In a motor's encoder a glass disc spins between a light source and a detector board. This part sets all three to each other and keeps dust off the disc. Heights count from the turned face it stands on.

- Hub through its middle: 21.96 mm across from 6.8 to 11.3.
- Dowel, 3 mm, at (−23.8, 0), standing 2 high.
- Disc: 42 mm across, from 14 to 15; the spindle's flange below it is 18 mm across.
- Detector board: underside at 17, with two 2.05 mm holes at radius 24.5 (210° and 330°).
- Light beam at (17, 0): LED with a 4.7 mm can on a 5.4 × 0.2 mm flange, its emitter 1.2 above its base; lens 6 × 2.5 mm, flat side down, focus 4.6 below it. The LED's wires leave toward +x.
- Three M2.5 screws at radius 27 (30°, 150°, 270°) clamp the board through this part.
- Room: 68 mm in diameter.
- 95 °C; 20,000 a year.

One moulding in PBT-GF30 sets the heights of the LED, the lens and the board, so nothing needs adjusting along the beam. The disc's own height comes from its spindle. The glass fibre keeps the moulding stable at 95 °C.

The body is a ring 49.4 mm across and 17 mm high with a wall of 1.7 to 2 mm. It clears the disc by 1.6 mm, and the board closes it like a lid. A floor at 7.5 to 9.5 has a 22.04 mm hole, which centres the ring on the hub. A fork in the foot of the wall takes the dowel and fixes the angle.

A hood on the floor holds the light. The LED's flange seats from below at 5.1 and the lens from above at 10.7. The emitter is then at 6.1, exactly 4.6 mm under the lens, and the beam leaves parallel. A notch opposite the fork lets the wires out.

Two 2 mm pegs enter the board's holes and place the detector over the track. Three 6 mm posts take the screws' clamping force straight down to the foot, past the optics.

The part in OpenSCAD (millimetres):

```openscad
// Optics holder. A ring round the code disc that keeps dust out, holds the LED and its lens under the track, and carries the detector board.
//
// z counts from the motor's flange face: the turned face that the holder stands on is at z = 129.

$fn = 96;
eps = 0.01;

CORE_DRAFT = 2;  // degrees, on the hood above and below the floor
SLIP = 0.04;  // added to the nominal sizes of hub and dowel
CLEARANCE = 2.9;  // hole for a 2.5 board screw
DOWEL_D = 3;
BASE_FLOOR = 129;
BASE_HUB_D = 22;
BASE_DOWEL_OUT = 2;
TRACK_R = 17;
HOLDER_D = 49.4;
HOLDER_WALL = 2;
HOLDER_FLOOR_Z = 136.5;
HOOD_D = 8.4;
HOOD_Z = 141.5;
// they set the detector over the track
BOARD_PEG_R = 24.5;
BOARD_PEG_ANGLES = [210, 330];
BOARD_PEG_D = 2;
BOARD_PEG_H = 1.4;
BOARD_PEG_POST = 3;
LENS_D = 6;
LENS_BACK_FOCUS = 4.6;
LENS_Z = 139.7;
LED_D = 4.7;
LED_FLANGE = [5.4, 0.2];
LED_DIE = 1.2;
LED_Z = LENS_Z - LENS_BACK_FOCUS - LED_DIE;
POST_R = 27;
POST_D = 6;
POST_ANGLES = [30, 150, 270];
DETECTOR_Z = 146;
LED_WIRE_Z = 131.5;

outer = HOLDER_D / 2;
inner = HOLDER_D / 2 - HOLDER_WALL;
hole = (BASE_HUB_D + SLIP) / 2;
floor_top = HOLDER_FLOOR_Z + HOLDER_WALL;
seat = LED_Z + LED_FLANGE[1];
dowel = (DOWEL_D + SLIP) / 2;

function polar(radius, angle) = [radius * cos(angle), radius * sin(angle)];
function lean(length, angle = CORE_DRAFT) = length * tan(angle);

POSTS = [for (angle = POST_ANGLES) polar(POST_R, angle)];
BOARD_PEGS = [for (angle = BOARD_PEG_ANGLES) polar(BOARD_PEG_R, angle)];
light = [[TRACK_R, 0]];

// The arc that rounds corner p, on the way from a to b.
function rounded(a, p, b, r, steps = 16) =
    let (u = (a - p) / norm(a - p),
         v = (b - p) / norm(b - p),
         half = acos(u * v) / 2,
         centre = p + (u + v) / norm(u + v) * r / sin(half),
         first = p + u * r / tan(half) - centre,
         start = atan2(first[1], first[0]),
         sweep = -sign(cross(u, v)) * (180 - 2 * half))
    [for (i = [0:steps]) centre + polar(r, start + sweep * i / steps)];

// Drafted round bosses or core pins, d across at the tip.
// past_root and past_tip lengthen them along the same draft.
module bosses(d, places, root, tip, angle = CORE_DRAFT, past_root = 0, past_tip = 0) {
    way = sign(tip - root);
    low = root - way * past_root;
    high = tip + way * past_tip;
    for (place = places)
        translate(place)
            rotate_extrude()
                polygon([[0, low],
                         [d / 2 + lean(abs(tip - root) + past_root, angle), low],
                         [d / 2 - lean(past_tip, angle), high],
                         [0, high]]);
}

// Ring and floor, with the hub's hole chamfered from below.
module ring() {
    foot = [inner + 0.1, BASE_FLOOR];
    rim = [inner, DETECTOR_Z];
    upper = [inner - 0.15, floor_top];
    lower = [inner - 0.05, HOLDER_FLOOR_Z];
    hole_top = [hole, floor_top];
    hole_foot = [hole + 0.4, HOLDER_FLOOR_Z];
    rotate_extrude($fn = 192)
        polygon(concat(
            [foot, [outer, BASE_FLOOR], [outer - 0.3, DETECTOR_Z], rim],
            rounded(rim, upper, hole_top, 0.8),
            [hole_top, [hole, HOLDER_FLOOR_Z + 0.4], hole_foot],
            rounded(hole_foot, lower, foot, 0.8)));
}

module board_pegs() {
    r = BOARD_PEG_D / 2;
    for (place = BOARD_PEGS)
        translate([place[0], place[1], DETECTOR_Z])
            rotate_extrude()
                polygon([[0, -eps], [r, -eps], [r, BOARD_PEG_H - 0.3],
                         [r - 0.3, BOARD_PEG_H], [0, BOARD_PEG_H]]);
}

module notch(foot, head, top) {
    translate([inner - 1, 0, 0])
        rotate([90, 0, 90])
            linear_extrude(2 * HOLDER_WALL)
                polygon([[-foot, BASE_FLOOR - eps], [foot, BASE_FLOOR - eps],
                         [head, top], [-head, top]]);
}

// Through the foot of the wall: the way out for the LED's wires, and opposite it the fork for the base's dowel.
module holder_notches() {
    notch(3.2, 3, LED_WIRE_Z + 2.5);
    rotate([0, 0, 180])
        notch(dowel + 0.03, dowel, BASE_FLOOR + BASE_DOWEL_OUT + 0.3);
}

difference() {
    union() {
        ring();
        bosses(POST_D, POSTS, BASE_FLOOR, DETECTOR_Z, 0.6);
        bosses(BOARD_PEG_POST, BOARD_PEGS, BASE_FLOOR, DETECTOR_Z, 0.6);
        board_pegs();
        bosses(HOOD_D, light, floor_top, HOOD_Z, past_root = 0.1);
        bosses(HOOD_D - 1, light, HOLDER_FLOOR_Z, seat, past_root = 0.1);
    }
    bosses(CLEARANCE, POSTS, BASE_FLOOR, DETECTOR_Z, 0.6, past_root = eps, past_tip = eps);
    bosses(LED_D + 0.02, light, seat, LENS_Z, 0.6, past_root = eps, past_tip = eps);
    bosses(LENS_D + 0.05, light, HOOD_Z, LENS_Z, 0.6, past_root = eps);
    holder_notches();
}
```
